Pupils trace the circuit of a small indoor robot on this board, so all its parts stand on top on wire leads of up to 0.6 mm, in a 2.54 mm grid of 17 columns (−8 to 8) and 21 rows (0 to 20). Six screw terminal blocks have 1.0 mm pins, at column, row: 5,4 and 7,4; −7,4 and −5,4; 6,8 and 6,10; −5,8 and −5,10; −8,17 and −6,17; 0,20 and 2,20. Four cable ties, 2.5 × 0.9 mm, hold the board to a box 48 mm wide at columns ±8, rows 6 and 12, and pass down through it; the box's front face is 1 mm ahead of row 0, a switch lever stands 55 mm behind that row, and 20 boards are needed each year.

A board drilled only where parts go would do for one circuit. Here pupils trace and teachers repair, so I perforate the whole grid, which leaves spare holes for added parts. It is ordinary FR4, 1.6 mm thick with 0.035 mm of copper on its underside, etched, drilled and routed by a board supplier.

Bare laminate would take no solder and connect no leads. So each lead hole has a 1.8 mm copper pad and each terminal hole a 2.1 mm one, which leaves a ring 0.4 mm wide round the hole and at least 0.59 mm between pads. The spare holes have pads too, or an added part couldn't be soldered in. Etched tracks would save handwork, but would tie the board to one circuit. Instead, 0.5 mm tinned copper wires are soldered from pad to pad underneath, which I accept for 20 boards a year. A wire that would cross another goes over the top, insulated.

Of the 357 grid positions, 341 get 1.0 mm holes for leads. The twelve terminal pins get 1.3 mm, because a 1.0 mm pin won't enter a 1.0 mm hole. The four tie positions are opened to 2.8 mm, as a tie is 2.66 mm across its corners. That still leaves 0.24 mm to the next pad, 0.64 mm of laminate to the next hole and 1.3 mm to the edge.

The outline is 46 × 54.6 mm: inside the box's width, and 1.9 mm past the centres of the first and last rows. It ends 52.7 mm behind row 0, so a finger can reach the switch. The corners are chamfered 1.2 mm.

CAD program (CadQuery, mm):

```python
"""Board."""

import cadquery as cq

SIDES = (1, -1)  # left, right
GRID = 2.54
COLUMNS = range(-8, 9)
ROWS = range(21)
BOARD_W = 46
BOARD_L = 54.6
BOARD_T = 1.6
BOARD_CORNER = 1.2
BOARD_HOLE = 1.0
BLOCK_HOLE = 1.3  # for the 1.0 pins of 5.08 mm terminal blocks
BOARD_COPPER = 0.035  # on the underside, within the board's thickness
BOARD_PAD = 1.8
BLOCK_PAD = 2.1
BOARD_Y = ROWS[-1] * GRID / 2
TIE_HOLE = 2.8
TIE_COLUMN = 8
TIE_ROWS = (6, 12)
PINS = {
    "J1": [(5, 4), (7, 4)],  # left motor
    "J2": [(-7, 4), (-5, 4)],  # right motor
    "J3": [(6, 8), (6, 10)],  # left eye
    "J4": [(-5, 10), (-5, 8)],  # right eye
    "J5": [(-8, 17), (-6, 17)],  # microphone
    "J6": [(2, 20), (0, 20)],  # battery
    "K1": [(-1, 7), (-1, 4), (-1, 2), (-1, 0), (2, 0), (2, 2), (2, 4), (2, 7)],
    "U1": [(-1, 11), (-1, 10), (-1, 9), (-1, 8), (2, 8), (2, 9), (2, 10), (2, 11)],  # amplifier
    "U2": [(2, 15), (2, 16), (2, 17), (2, 18), (-1, 18), (-1, 17), (-1, 16), (-1, 15)],  # timer
    "Q1": [(2, 12), (2, 13), (2, 14)],  # relay driver
    "Q2": [(7, 17), (7, 16), (7, 15)],  # sound amplifier
    "RV1": [(-3, 12), (-2, 14), (-1, 12)],  # reverse time
    "RV2": [(5, 13), (6, 15), (7, 13)],  # sound threshold
    "C1": [(1, 13), (0, 13)],
    "C2": [(-3, 16), (-3, 15)],
    "C3": [(-7, 20), (-7, 19)],
    "C4": [(-3, 0), (4, 0)],
    "C5": [(-4, 18), (-3, 18)],
    "C6": [(-2, 17), (-2, 18)],  # steadies the timer's thresholds
    "C7": [(4, 9), (4, 10)],  # keeps motor noise off the amplifier's bias
    "D1": [(-2, 7), (-2, 4)],
    "D2": [(-3, 7), (-3, 4)],
    "D3": [(3, 11), (3, 10)],
    "R1": [(7, 12), (4, 12)],
    "R2": [(3, 17), (3, 14)],  # feeds the driver's base
    "R3": [(-4, 12), (-7, 12)],
    "R4": [(6, 17), (6, 20)],
    "R5": [(-7, 13), (-4, 13)],
    "R6": [(5, 19), (5, 16)],
    "R7": [(-2, 20), (-5, 20)],
    "R8": [(4, 8), (4, 7)],  # limits both eyes' current
    "R9": [(-3, 8), (-2, 8)],  # left eye's load
    "R10": [(-3, 9), (-3, 10)],  # right eye's load
}
BLOCKS = ("J1", "J2", "J3", "J4", "J5", "J6")
TIE_SPOTS = [(side * TIE_COLUMN * GRID, row * GRID) for side in SIDES for row in TIE_ROWS]


def hole(column, row):
    return (column * GRID, row * GRID)


ties = [(side * TIE_COLUMN, row) for side in SIDES for row in TIE_ROWS]
block_pins = [pin for ref in BLOCKS for pin in PINS[ref]]
lead_spots = [(c, r) for c in COLUMNS for r in ROWS if (c, r) not in ties + block_pins]
lead_holes = [hole(*spot) for spot in lead_spots]
block_holes = [hole(*pin) for pin in block_pins]

board = (
    cq.Workplane("XY")
    .moveTo(0, BOARD_Y)
    .rect(BOARD_W, BOARD_L)
    .extrude(BOARD_T)
    .edges("|Z")
    .chamfer(BOARD_CORNER)
    .pushPoints(lead_holes)
    .circle(BOARD_HOLE / 2)
    .pushPoints(block_holes)
    .circle(BLOCK_HOLE / 2)
    .pushPoints(TIE_SPOTS)
    .circle(TIE_HOLE / 2)
    .cutBlind(BOARD_T)
)
# etched away between the copper pads, which soldered wires join
etched = (
    cq.Workplane("XY")
    .moveTo(0, BOARD_Y)
    .rect(BOARD_W, BOARD_L)
    .pushPoints(lead_holes)
    .circle(BOARD_PAD / 2)
    .pushPoints(block_holes)
    .circle(BLOCK_PAD / 2)
    .extrude(BOARD_COPPER)
)

result = board.cut(etched)
```
